Between motor and wheel of a small robot drive runs an intermediate shaft, in grease, at up to 650 rpm and 5 N m peak. Measured along it from the inner side of the first bearing, two 6002 bearings (15 x 32 x 9) occupy −9 to 0 and 31 to 40 mm, a 2 mm spacer ring follows the first, a driven gear with 15 mm bore and a 5 x 5 x 12 key sits from 2 to 14, and the shaft drives a 90-tooth gear of module 1.25, 12 mm wide, from 17 to 29 at 67.5 mm centres. Each robot has two, which makes 120 a year.

Centres of 67.5 mm and 90 teeth leave 18 teeth for the pinion, with a root radius of 9.7 mm. A separate pinion on a 15 mm shaft would need a keyway reaching 9.8 mm from the centre, which breaks through the root. The teeth are therefore cut in the shaft itself.

The shaft is turned from quenched and tempered 42CrMo4; the key seat is milled, the pinion hobbed and hardened, and the journals ground to 15.01 mm for a press fit in the bearings. The teeth are 14 mm long, 1 mm more than the mating gear at each end. At 5 N m they carry 444 N, about 100 MPa at the root.

A 19 mm collar on each side of the pinion gives the driven gear and the second bearing a shoulder. The key seat is 3 mm deep and ends at the first of them.

The model, in build123d:

```python
"""Countershaft."""

import math
from functools import cache
from build123d import *

MODULE = 1.25
PINION_TEETH = 18
GEAR_WIDTH = 12
BACKLASH = 0.1
PINION_D = MODULE * (PINION_TEETH + 2)
BEARINGS = {6002: (15, 32, 9, 20.4), 608: (8, 22, 7, 12.5)}  # bore, outside, width, inner ring
SHAFT_D, BEARING_D, BEARING_WIDTH = BEARINGS[6002][:3]
JOURNAL_D = SHAFT_D + 0.01
FIRST_GEAR = 2
SECOND_GEAR = 17
OUTER_BEARING = 31
KEY = 5
KEY_SEAT = 3
GEAR_KEY = 12
UP = (0, 0, 1)
RIGHT = (1, 0, 0)


def sin(degrees):
    return math.sin(math.radians(degrees))


def cos(degrees):
    return math.cos(math.radians(degrees))


def facing(point, way, x_dir=None):
    """A place with its z along way."""
    return Plane(Vector(point), x_dir=x_dir, z_dir=Vector(way)).location


def disc(at, diameter):
    with BuildSketch() as outline:
        with Locations(at):
            Circle(diameter / 2)
    return outline.face()


def stepped(start, steps, edge=0.5):
    """Outline of a shaft or a bore as (radius, z): each step is a diameter and where it ends. Outside corners are chamfered; a bore takes a negative chamfer."""
    points, size, way = [], abs(edge), math.copysign(1, edge)
    for k, (d, end) in enumerate(steps):
        free = [j in (-1, len(steps)) or (d - steps[j][0]) * way > 2 * size for j in (k - 1, k + 1)]
        points += [(d / 2 - edge, start), (d / 2, start + size)] if free[0] else [(d / 2, start)]
        points += [(d / 2, end - size), (d / 2 - edge, end)] if free[1] else [(d / 2, end)]
        start = end
    return points


def turn(outside, inside=None):
    """Adds the body of revolution between two outlines, each from below to above."""
    inside = inside or [(0, outside[0][1]), (0, outside[-1][1])]
    revolve(Plane.XZ * Face(Wire.make_polygon([*outside, *inside[::-1]])), Axis.Z)


COUNTER_TEETH = (SECOND_GEAR - 1, SECOND_GEAR + GEAR_WIDTH + 1)
COUNTER_OUTLINE = stepped(-BEARING_WIDTH, [(JOURNAL_D, FIRST_GEAR + GEAR_WIDTH), (19, COUNTER_TEETH[0]), (PINION_D, COUNTER_TEETH[1]), (19, OUTER_BEARING), (JOURNAL_D, OUTER_BEARING + BEARING_WIDTH)], 0.3)
COUNTER_KEYS = [(FIRST_GEAR + GEAR_WIDTH / 2, GEAR_KEY)]


def teeth(count):
    """Involute teeth, 20 degrees; one lies on +x."""
    pitch = MODULE * count / 2
    base, tip, root = pitch * cos(20), pitch + MODULE, pitch - 1.25 * MODULE
    involute = lambda r: math.degrees(math.tan(a := math.acos(min(base / r, 1))) - a)
    half = lambda r: math.degrees((math.pi * MODULE - BACKLASH) / 4 / pitch) + involute(pitch) - involute(r)
    point = lambda r, angle: Vector(r * cos(angle), r * sin(angle))
    low, edges = max(base, root), []
    for middle in (360 * k / count for k in range(count)):
        for side in (-1, 1):
            edges.append(Edge.make_three_point_arc(*(point(r, middle + side * half(r)) for r in (low, pitch, tip))))
            if low > root:
                edges.append(Edge.make_line(*(point(r, middle + side * half(r)) for r in (root, low))))
        edges.append(Edge.make_three_point_arc(*(point(tip, middle + side * half(tip)) for side in (-1, 0, 1))))
        edges.append(Edge.make_three_point_arc(*(point(root, middle + 180 / count + side * (180 / count - half(root))) for side in (-1, 0, 1))))
    return Face(Wire(edges))


def hob(count, start, end):
    extrude(Pos(0, 0, start) * (disc((0, 0), MODULE * (count + 4)) - teeth(count)), amount=end - start, dir=UP, mode=Mode.SUBTRACT)


def key_place(z):
    """On the floor of a key seat: x along the shaft, z outward."""
    return facing((SHAFT_D / 2 - KEY_SEAT, 0, z), RIGHT, UP)


def key_outline(length):
    with BuildSketch() as key:
        SlotOverall(length, KEY)
    return key.face()


def key_seats(keys):
    for z, length in keys:
        extrude(key_place(z) * key_outline(length), amount=KEY, mode=Mode.SUBTRACT)


@cache
def make_countershaft():
    with BuildPart() as shaft:
        turn(COUNTER_OUTLINE)
        hob(PINION_TEETH, *COUNTER_TEETH)
        key_seats(COUNTER_KEYS)
    return shaft.part


result = make_countershaft()
```
